- Pulls a 1.1 kg power supply out of its bay, and pushes it in.
- Datum: case's left side (x = 0), front panel's face (y = 0, outward negative), case's bottom (z = 0).
- Right fixing: M3 thread in the panel at x 50.2, z 27, entered from the front.
- Left fixing: a 1.0 mm steel ear outside the panel, its outer face at x 2.4, z 26.4 to 32.8, ending at y -8.1. Its M3 thread is at y -4.9, z 29.6, entered from the left.
- Load: 150 N outward at mid-width.
- A fan blows out through a 34 mm square grille centred at x 23, z 20.2; keep most of it clear.
- Room: 36 mm in front of the panel; nothing left of x 0 or above z 38.5.
- Air at up to 75 °C.
- Live parts: two -48 V input terminals below the right foot, bare up to z 19.9. Their block and its guard take up x 49.1 to 72.9, up to z 23.6 and out to y -13.2.
- 50,000 a year.

With 50,000 a year and two unlike feet, a moulding beats a bent bar. I choose PA6-GF30 for its stiffness in warm air. The -48 V terminals lie only 4 mm below the right foot, so it must be a flame-retardant grade, V-0.

The bar runs at z 33, above most of the grille, and reaches 32 mm out. That leaves 23.6 mm behind it for the fingers. It is 8.4 x 4.6 mm, with pockets 1.3 mm deep on both faces between ribs, which keeps the walls even. Taken as a beam on a 46 mm span, 150 N gives 1,725 N·mm at the middle. The pocketed section has a modulus of 44 mm³, so the stress there is about 39 MPa.

The right foot is a 2.4 mm plate between two gussets, screwed from the front. The left foot lies outside the ear as a 2.4 mm plate with a countersink, so that the screw ends flush with the case's side. A shoulder 0.2 mm in front of the ear's end takes the push when the unit goes in. Pull tests must still prove the feet.

The model, in FreeCAD:

```python
"""Handle.

x and y run from the brief's datum; z = 0 is the middle of the bar's thickness, 33 mm above the case's bottom.
"""

import math

import FreeCAD as App
import Part
from FreeCAD import Vector

HEIGHT = 38.5
SHEET = 1.0
EAR_X = 2.4
SINK_D = 5.5
SINK_HOLE = 4.2
HANDLE_WIDTH, HANDLE_REACH, HANDLE_BAR, HANDLE_RADIUS = 54.4, 32, 8.4, 16
HANDLE_Z, HANDLE_THICK, HANDLE_RIM, HANDLE_POCKET = 33, 4.6, 1.3, 1.3
HANDLE_SCREW, EAR_SCREW, FOOT_WALL = (50.2, 27), (-4.9, 29.6), 2.4
HANDLE_FOOT, EAR_FOOT = 24, (-9.7, -0.9)
DRAFT = 0.6


def span(middle, size):
    return middle - size / 2, middle + size / 2


def drafted(x, y, z):
    """A box that narrows by the draft from z[0] to z[1]."""
    a, b, height = (x[1] - x[0]) / 2, (y[1] - y[0]) / 2, abs(z[1] - z[0])
    d = height * math.tan(math.radians(DRAFT))
    # a wedge narrows along its y axis, which is then turned up or down
    wedge = Part.makeWedge(-a, 0, -b, d - b, d - a, a, height, b, b - d, a - d)
    wedge.rotate(Vector(0, 0, 0), Vector(1, 0, 0), 90 if z[1] > z[0] else -90)
    wedge.translate(Vector(sum(x) / 2, sum(y) / 2, z[0]))
    return wedge


def rounded(edge):
    box = Part.makeBox(
        HANDLE_WIDTH - 2 * edge,
        2 * (HANDLE_REACH - edge),
        HANDLE_POCKET,
        Vector(edge, edge - HANDLE_REACH, 0),
    )
    upright = [e for e in box.Edges if abs(e.CenterOfMass.z - HANDLE_POCKET / 2) < 1e-6]
    return box.makeFillet(HANDLE_RADIUS - edge, upright)


h, w, foot = HANDLE_THICK / 2, HANDLE_BAR / 2, HANDLE_FOOT - HANDLE_Z
lean = h * math.tan(math.radians(DRAFT))
right, bend_y = (HANDLE_WIDTH - HANDLE_BAR, HANDLE_WIDTH), HANDLE_RADIUS - HANDLE_REACH

diagonal = (HANDLE_RADIUS - w) * math.sqrt(0.5)
p1 = Vector(HANDLE_WIDTH - w, 0, 0)
p2 = Vector(HANDLE_WIDTH - w, bend_y, 0)
p3 = Vector(HANDLE_WIDTH - HANDLE_RADIUS, w - HANDLE_REACH, 0)
p4 = Vector(HANDLE_RADIUS, w - HANDLE_REACH, 0)
p5 = Vector(w, bend_y, 0)
p6 = Vector(w, EAR_FOOT[0], 0)
bend_right = Vector(HANDLE_WIDTH - HANDLE_RADIUS + diagonal, bend_y - diagonal, 0)
bend_left = Vector(HANDLE_RADIUS - diagonal, bend_y - diagonal, 0)
path = Part.Wire(
    [
        Part.LineSegment(p1, p2).toShape(),
        Part.Arc(p2, bend_right, p3).toShape(),
        Part.LineSegment(p3, p4).toShape(),
        Part.Arc(p4, bend_left, p5).toShape(),
        Part.LineSegment(p5, p6).toShape(),
    ]
)

# the bar's section is the end of a straight leg with rounded edges
corners = [(w, 0), (w - lean, h), (lean - w, h), (-w, 0), (lean - w, -h), (w - lean, -h), (w, 0)]
leg = Part.Face(
    Part.makePolygon([Vector(HANDLE_WIDTH - w + x, 0, z) for x, z in corners])
).extrude(Vector(0, bend_y, 0))
leg = leg.makeFillet(
    0.6,
    [
        e
        for e in leg.Edges
        if abs(e.CenterOfMass.y - bend_y / 2) < 1e-6 and abs(e.CenterOfMass.z) > h / 2
    ],
)
bar = max(leg.Faces, key=lambda f: f.CenterOfMass.y).OuterWire
handle = path.makePipeShell([bar], True, False)

# right foot: a back plate between two gussets
gusset_cut = Part.Face(
    Part.makePolygon(
        [
            Vector(right[0], y, z)
            for y, z in [(bend_y, 0), (-14, -h), (-5, foot), (bend_y, foot), (bend_y, 0)]
        ]
    )
).extrude(Vector(HANDLE_BAR, 0, 0))
handle = handle.fuse(drafted(right, (bend_y, 0), (0, foot)).cut(gusset_cut)).removeSplitter()
handle = handle.cut(
    drafted(
        span(HANDLE_SCREW[0], HANDLE_BAR - 2 * HANDLE_RIM + 0.2),
        (bend_y + 1.4, -FOOT_WALL),
        (foot, HANDLE_POCKET - h),
    )
)
handle = handle.cut(
    Part.makeCylinder(
        3.3 / 2,
        FOOT_WALL + 0.2,
        Vector(HANDLE_SCREW[0], 0, HANDLE_SCREW[1] - HANDLE_Z),
        Vector(0, -1, 0),
    )
)

# left foot: a plate outside the base's ear, a ledge over it and a shoulder in front
for z in (HEIGHT - HANDLE_Z, -7.6):
    handle = handle.fuse(drafted((0, EAR_X), EAR_FOOT, (0, z))).removeSplitter()
handle = handle.fuse(drafted((0, 4.4), EAR_FOOT, (0, h))).removeSplitter()
for z in (h, -4.6):
    handle = handle.fuse(
        drafted((0, HANDLE_BAR), (EAR_FOOT[0] - 0.3, EAR_FOOT[0] + 1.4), (0, z))
    ).removeSplitter()
screw, inward = Vector(0, EAR_SCREW[0], EAR_SCREW[1] - HANDLE_Z), Vector(1, 0, 0)
handle = handle.cut(
    Part.makeCone(SINK_D / 2, SINK_HOLE / 2, (SINK_D - SINK_HOLE) / 2, screw, inward)
)
handle = handle.cut(Part.makeCylinder(SINK_HOLE / 2, SHEET, screw, inward))
handle = handle.cut(Part.makeCylinder(3.3 / 2, EAR_X, screw, inward))

# pockets between ribs, on both faces
pockets = rounded(HANDLE_RIM).cut(rounded(HANDLE_BAR - HANDLE_RIM))
pockets = pockets.cut(
    Part.Face(
        Part.makePolygon(
            [
                Vector(0, -12, 0),
                Vector(2 * w, -12, 0),
                Vector(2 * w, -2.5, 0),
                Vector(HANDLE_WIDTH, -2.5, 0),
                Vector(HANDLE_WIDTH, HANDLE_REACH, 0),
                Vector(0, HANDLE_REACH, 0),
                Vector(0, -12, 0),
            ]
        )
    ).extrude(Vector(0, 0, HANDLE_POCKET))
)
for x in (-9.3, 0, 9.3):
    pockets = pockets.cut(
        Part.makeBox(
            HANDLE_RIM,
            2 * HANDLE_BAR,
            HANDLE_POCKET,
            Vector(HANDLE_WIDTH / 2 + x - HANDLE_RIM / 2, -HANDLE_REACH - HANDLE_BAR, 0),
        )
    )
for x, y, turn in (
    (HANDLE_RADIUS, bend_y, 225),
    (HANDLE_WIDTH - HANDLE_RADIUS, bend_y, 315),
    (HANDLE_WIDTH - HANDLE_RADIUS, bend_y + 0.8, 0),
):
    rib = Part.makeBox(HANDLE_RADIUS, HANDLE_RIM, HANDLE_POCKET, Vector(0, -HANDLE_RIM / 2, 0))
    rib.rotate(Vector(0, 0, 0), Vector(0, 0, 1), turn)
    rib.translate(Vector(x, y, 0))
    pockets = pockets.cut(rib)
for z in (h - HANDLE_POCKET, -h):
    handle = handle.cut(pockets.translated(Vector(0, 0, z)))

result = handle.removeSplitter()
Part.show(result)
```
